A loose collar turns with a robot's waist for the last 10° each way. This ring, on the waist reducer, must then stop it. Datum: the reducer flange's top face and axis.

- Reducer: flange 170 mm across, 25 thick; body above it 140 across.
- M6 places on a 158 circle every 30° from 15°. Those at 15°, 75° and so on hold the reducer, with heads 10 across and 6 high; the six between are free.
- The collar slides at height 16. Six dogs, 12 long and 11 wide, centred at 15°, 75° and so on at radius 79, reach down to 6.5 and swing 10° each way onto urethane buffers 12 across and 9 high.
- Peak torque: 520 N m.
- A turning seal for a 175 mm land runs 3 to 3.5 below the datum; it goes on from above.
- 3,000 a year.

Each buffer passes on 520 / 0.079 / 6 = 1.1 kN, and the same piece has to be a seal's running surface, so I turn it from 42CrMo4. Six tracks, 12 mm wide and 10 deep, are milled in the top. Each runs 18.7° either way: the dog's 10°, plus half a dog and half a buffer.

The free M6 places clamp the ring, with heads sunk 8 mm because the collar slides over them. At about 9 kN each they hold 6 × 9,000 × 0.15 × 0.079 = 640 N m. Some 4 mm of steel stays between a track's end and the next screw head. Under each track an 11 mm hole clears the reducer's own screw, whose head ends level with the track's floor.

A 9 mm skirt centres the ring on the flange and brings the 175 mm rim down past the seal's lip. The rim is unbroken and plunge-ground. Its top edge tapers by 0.8 mm, so that the lip slides on unhurt.

The model, in build123d:

```python
"""Stop ring."""

import math
from typing import NamedTuple
from build123d import *

WIDE_PLAY = 0.12
LEAD_IN = 0.5
PITCH = {2.5: 0.45, 3: 0.5, 4: 0.7, 5: 0.8, 6: 1, 8: 1.25, 10: 1.5, 16: 2, 26: 1.5}
CLEARANCE = {3: 3.4, 4: 4.5, 5: 5.5, 6: 6.6, 8: 9, 10: 11, 16: 18}
HEADS = {3: (5.5, 2.5), 4: (7, 3), 5: (8.5, 4), 6: (10, 5), 8: (13, 6), 10: (16, 8), 16: (24, 14)}  # ISO 4762: head, key


class Level(NamedTuple):
    """A plane of a piece, and the side of it (1 or -1) that counts as up."""
    plane: Plane
    way: int = 1

    def up(self, height):
        return Level(self.plane.offset(self.way * height), self.way)

    def flip(self):
        return Level(self.plane, -self.way)

    def at(self, u=0, v=0):
        return Plane(self.plane.from_local_coords((u, v, 0)), self.plane.x_dir, self.plane.z_dir * self.way).location


def level(facing, at=0):
    """Points on it are (y, z) for X, (x, z) for Y and (x, y) for Z."""
    plane, sense = {"X": (Plane.YZ, 1), "Y": (Plane.XZ, -1), "Z": (Plane.XY, 1)}[facing[1]]
    return Level(plane.offset(sense * at), sense if facing[0] == "+" else -sense)


class Seat(NamedTuple):
    """A milled face, pocket or bore: its floor, outline and height. A fit has a lead-in at its mouth."""
    floor: Level
    circles: list
    height: float
    kind: str = "pocket"  # or "face", "fit", "bore" (a fit without the lead-in), "back" (faced from behind, through the bore under it)


class Holes(NamedTuple):
    """Holes that go down from a level."""
    top: Level
    points: list
    d: float
    depth: float
    kind: str = "drill"  # or "tap", "ream", "flat"
    fine: float = 0  # the pitch of a fine thread

    def pitch(self):
        return self.fine or PITCH[self.d]


class Tracks(NamedTuple):
    """Round-ended grooves on a circle about Z. Each runs half degrees both ways from its middle."""
    top: Level
    radius: float
    middles: list
    half: float
    wide: float
    deep: float


class Screws(NamedTuple):
    """A set of screws. The level is the joint face and looks toward the heads; grip is what they clamp."""
    face: Level
    points: list
    m: float
    grip: float
    length: float
    standard: str = "ISO4762"

    def tapped(self, depth=None):
        return Holes(self.face, self.points, self.m, depth or self.length - self.grip + 2 * PITCH[self.m], "tap")

    def clear(self):
        return Holes(self.face.up(self.grip), self.points, CLEARANCE[self.m], self.grip + 1)

    def clear_from_behind(self, more=1):
        return Holes(self.face.flip(), self.points, CLEARANCE[self.m], self.grip + more)

    def sunk(self, depth):
        return Holes(self.face.up(self.grip + depth), self.points, HEADS[self.m][0] + 1.5, depth, "flat")

    def places(self):
        return [self.face.up(self.grip).at(*point) for point in self.points]


def polar(radius, angle, centre=(0, 0)):
    return centre[0] + radius * math.cos(math.radians(angle)), centre[1] + radius * math.sin(math.radians(angle))


def ring(d, count, centre=(0, 0), phase=0.5):
    return [polar(d / 2, (k + phase) * 360 / count, centre) for k in range(count)]


def tangent(a, b):
    """The angle of the outward normal of the straight that runs from circle a to circle b."""
    return math.degrees(math.atan2(b[1] - a[1], b[0] - a[0]) - math.acos((a[2] - b[2]) / math.dist(a[:2], b[:2])))


class Reducer(NamedTuple):
    """A strain wave unit. Its flange lies on z = 0; the other link is screwed to its face at z = length."""
    size: int
    ratio: int
    flange: float
    thick: float
    body: float
    length: float
    pilot: float
    face_pilot: float
    outer: tuple  # circle, count, thread, length
    inner: tuple
    grams: float
    shaft: tuple = ()  # belted units: outside, bore, z of the keyed end, z of the shoulder that the pulley stops on

    def flange_screws(self, seat, centre=(0, 0), adapter=0):
        circle, count, m, length = self.outer
        return Screws(seat, ring(circle, count, centre), m, self.thick + adapter, length)

    def face_screws(self, face, grip, centre=(0, 0)):
        circle, count, m, length = self.inner
        return Screws(face, ring(circle, count, centre), m, grip, length)


WAIST_GEAR = Reducer(40, 50, 170, 25, 140, 52, 120, 100, (158, 12, 6, 35), (122, 12, 6, 25), 6500, (56, 46, -36, -5.5))
WAIST_SEAT = 220
WAIST_FLANGE_SCREWS = WAIST_GEAR.flange_screws(level("+Z", WAIST_SEAT))
STOP_RING_HIGH = 16
STOP_SKIRT = 9
SEAL_LAND = 175
HEAD_ROOM = 8
TRACK_RADIUS = WAIST_GEAR.outer[0] / 2
TRACK_WIDE = 12
TRACK_DEEP = 10
STOP_TRAVEL = 10
DOG_LONG = 12
WAIST_SHORT_SCREWS = WAIST_FLANGE_SCREWS._replace(points=WAIST_FLANGE_SCREWS.points[::2])  # one lies under each track
STOP_RING_SCREWS = WAIST_FLANGE_SCREWS._replace(points=WAIST_FLANGE_SCREWS.points[1::2], grip=WAIST_GEAR.thick + STOP_RING_HIGH - HEAD_ROOM, length=45)
TRACKS = [math.degrees(math.atan2(y, x)) for x, y in WAIST_SHORT_SCREWS.points]
TRACK_END = STOP_TRAVEL + math.degrees((DOG_LONG + TRACK_WIDE) / 2 / TRACK_RADIUS)


def band(circles):
    """The face inside a band drawn round these circles."""
    if len(circles) == 1:
        return Face(Wire.make_circle(circles[0][2], Plane((*circles[0][:2], 0))))
    edges = []
    for k, here in enumerate(circles):
        after = circles[(k + 1) % len(circles)]
        arrive, leave = tangent(circles[k - 1], here), tangent(here, after)
        middle = arrive + (leave - arrive) % 360 / 2
        edges.append(Edge.make_three_point_arc(*(polar(here[2], angle, here) for angle in (arrive, middle, leave))))
        edges.append(Edge.make_line(polar(here[2], leave, here), polar(after[2], leave, after)))
    return Face(Wire(edges))


def prism(base, circles, height):
    return Solid.extrude(base.plane * band(circles), base.plane.z_dir * base.way * height)


def half_section(points, radius=0):
    """A face of (radius, z) points, to be revolved about Z; its corners may be rounded."""
    face = Face(Wire.make_polygon([(r, 0, z) for r, z in points]))
    return face.fillet_2d(radius, [corner for corner in face.vertices() if corner.X]) if radius else face


def cutters(feature):
    """The solids that a seat, or a set of tracks or holes, takes away."""
    if isinstance(feature, Tracks):
        arcs = [Edge.make_three_point_arc(*(polar(feature.radius, middle + k * feature.half) for k in (-1, 0, 1))) for middle in feature.middles]
        down = feature.top.plane.z_dir * -feature.top.way * feature.deep
        return [Solid.extrude(feature.top.plane * Face(Wire([arc]).offset_2d(feature.wide / 2)), down) for arc in arcs]
    if isinstance(feature, Seat):
        if feature.kind != "fit":
            return [prism(feature.floor, feature.circles, feature.height)]
        (u, v, r), mouth = feature.circles[0], feature.height
        points = [(0, 0), (r, 0), (r, mouth - LEAD_IN), (r + LEAD_IN, mouth), (0, mouth)]
        return [feature.floor.at(u, v) * Solid.revolve(half_section(points), 360, Axis.Z)]
    r, depth = feature.d / 2, feature.depth
    points = [(0, 0), (r, 0), (r, -depth)]
    if feature.kind in ("tap", "ream"):
        r, depth = pilot_hole(feature)[0] / 2, pilot_hole(feature)[1]
        points += [(r, -feature.depth), (r, -depth)]
    point = 0 if feature.kind == "flat" else r * math.tan(math.radians(20))
    tool = Solid.revolve(half_section([*points, (0, -depth - point)]), 360, Axis.Z)
    return [feature.top.at(*place) * tool for place in feature.points]


def pilot_hole(holes):
    """Diameter and depth of the drilling under a tap or reamer."""
    if holes.kind == "tap":
        return round(holes.d - holes.pitch() + 0.01, 1), holes.depth + 2 * holes.pitch()
    return round(holes.d, 1) - (0.2 if holes.d <= 13 else 0.5), holes.depth + 1


def machine(features):
    """Takes seats and holes out of the piece that is being built."""
    for feature in features:
        add(cutters(feature), mode=Mode.SUBTRACT, clean=False)


FLOOR = level("+Z")


def stop_ring_profile(stock=0):
    """Its skirt centres it on the reducer's flange. Its rim is unbroken, with a lead-in for the seal's lip."""
    c, bore, pilot, rim = LEAD_IN, WAIST_GEAR.body / 2 + 0.6, (WAIST_GEAR.flange + WIDE_PLAY) / 2, SEAL_LAND / 2
    return [(bore + c, 0), (pilot, 0), (pilot, c - STOP_SKIRT), (pilot + c, -STOP_SKIRT), (rim + stock, -STOP_SKIRT),
            (rim + stock, STOP_RING_HIGH - 3 * (0.8 + stock)), (rim - 0.8, STOP_RING_HIGH), (bore, STOP_RING_HIGH), (bore, c)]


def stop_ring_cuts():
    top, head = FLOOR.up(STOP_RING_HIGH), HEADS[STOP_RING_SCREWS.m][0] + 1
    return [Tracks(top, TRACK_RADIUS, TRACKS, TRACK_END, TRACK_WIDE, TRACK_DEEP), Holes(top, STOP_RING_SCREWS.points, head, HEAD_ROOM, "flat"),
            Holes(top, STOP_RING_SCREWS.points, CLEARANCE[STOP_RING_SCREWS.m], STOP_RING_HIGH + 0.5),
            Holes(top, WAIST_SHORT_SCREWS.points, head, STOP_RING_HIGH + 0.5)]


profile = stop_ring_profile()
cuts = stop_ring_cuts()

with BuildPart() as piece:
    with BuildSketch(Plane.XZ):
        Polygon(*profile, align=None)
    revolve(axis=Axis.Z)
    machine(cuts)

result = piece.part
```
